Two of these stand at the end of a busway duct, one each side, and guide the joint pack that slides between them. Datum: duct centre line at its end; x across, z up.
- Guiding face at x = 48, reaching 114 mm beyond the duct end.
- Fixing: M8 tapped holes in the duct's flat end at x = 31, z = ±50.8.
- Joint covers close over the top and bottom at z = ±63.3.
- A rubber strip 4 mm thick and 66.2 mm high stands on the busbar stack, whose side is at x = 11.9 ±0.4. This part must press it to 3.2 mm, give or take 0.4 mm, and close the duct's end beside it.
- Above and below the stack, from z = ±33.1 outward, lies a sponge strip 4 mm thick and 35 mm wide (its edge is at x = 17.5). Both strips stand 17 mm out of the duct, and this part must close on their edges.
- On one side a bare earth blade lies on the guiding face and needs metal contact.
- The pair carries 250 N of busway weight.

One bend makes a foot for the screws and a guiding face square to it. The plate is 3 mm 5052-H32, laser cut, bent on a 4 mm inside radius, which this alloy takes, and left bare for the earth blade.

It is 126.6 mm high, flush with the joint covers' seats. The foot reaches in to x = 17, 0.5 mm into the edges of the sponge strips, and a lip 66.2 mm high goes on between the strips to x = 15.1, where it pinches the rubber by 0.8 mm.

The rubber takes up the 0.4 mm that the stack's side can move. The screw holes are slots, 12 x 9 mm, that let the plate shift 2 mm either way, so that the guiding face can be set at x = 48. They end 7 mm short of the bend and keep their shape. The leading corners are rounded to 8 mm.

With 125 N at its tip, the foot is twisted and sees about 38 MPa of shear (3 x 125 x 114/(126.6 x 3²)), which the alloy bears easily.

The part in build123d (millimetres):

```python
"""Side plate."""

from build123d import *

BAR_W, BAR_T = 65, 4  # half-hard copper; each bar bends on an inside radius of its thickness
EARTH_T = 2.5
FILM = 0.6  # four layers of 125 um polyester with their adhesive
LINER_T = 0.25
BLADE_OUT = 114
WRAPPED = BAR_T + 2 * FILM
STACK = EARTH_T + 4 * WRAPPED + 2 * LINER_T
STACK_EDGE = BAR_W / 2 + FILM
WEB = 2.5
SEAL_GAP = 2.7  # between stack and cover
CHANNEL_H = 2 * (STACK_EDGE + SEAL_GAP)
SEAT = CHANNEL_H / 2  # where a cover lies on the channels
DECK = SEAT + WEB  # the cover's outer face
BLOCK_H = 25
JOINT_SCREW_X = 31
CLEARANCE = 9
BARREL_Z = DECK + BLOCK_H / 2
PLATE_T, PLATE_X, PLATE_FOOT_X, PLATE_R, PLATE_BEND_R, PLATE_SLOT = 3, 51, 17, 8, 4, 12
PLATE_H = 2 * (DECK + BLOCK_H)
FILLER_T = 4
FILLER_SQUEEZE = 0.8
THROAT = STACK + 2 * (FILLER_T - FILLER_SQUEEZE)
PLATE_PATH = [(PLATE_FOOT_X, -PLATE_T / 2), (PLATE_X - PLATE_T / 2, -PLATE_T / 2), (PLATE_X - PLATE_T / 2, -BLADE_OUT)]

with BuildPart() as plate:
    with BuildLine() as middle:
        FilletPolyline(PLATE_PATH, radius=PLATE_BEND_R + PLATE_T / 2)
    with BuildSketch(Plane.YZ.offset(PLATE_FOOT_X)):
        Rectangle(PLATE_T, PLATE_H, align=(Align.MAX, Align.CENTER))
    sweep(path=middle.wire())
    with BuildSketch(Plane.YZ.offset(THROAT / 2)):  # a lip shuts the channel's end and pinches the throat seal
        Rectangle(PLATE_T, 2 * STACK_EDGE, align=(Align.MAX, Align.CENTER))
    extrude(amount=PLATE_FOOT_X - THROAT / 2)
    fillet(plate.edges().filter_by(Axis.X).group_by(Axis.Y)[0], PLATE_R)
    with BuildSketch(Plane.XZ), Locations((JOINT_SCREW_X, 0)), GridLocations(0, 2 * BARREL_Z, 1, 2):
        SlotOverall(PLATE_SLOT, CLEARANCE)
    extrude(amount=PLATE_T, mode=Mode.SUBTRACT)

result = plate.part
```
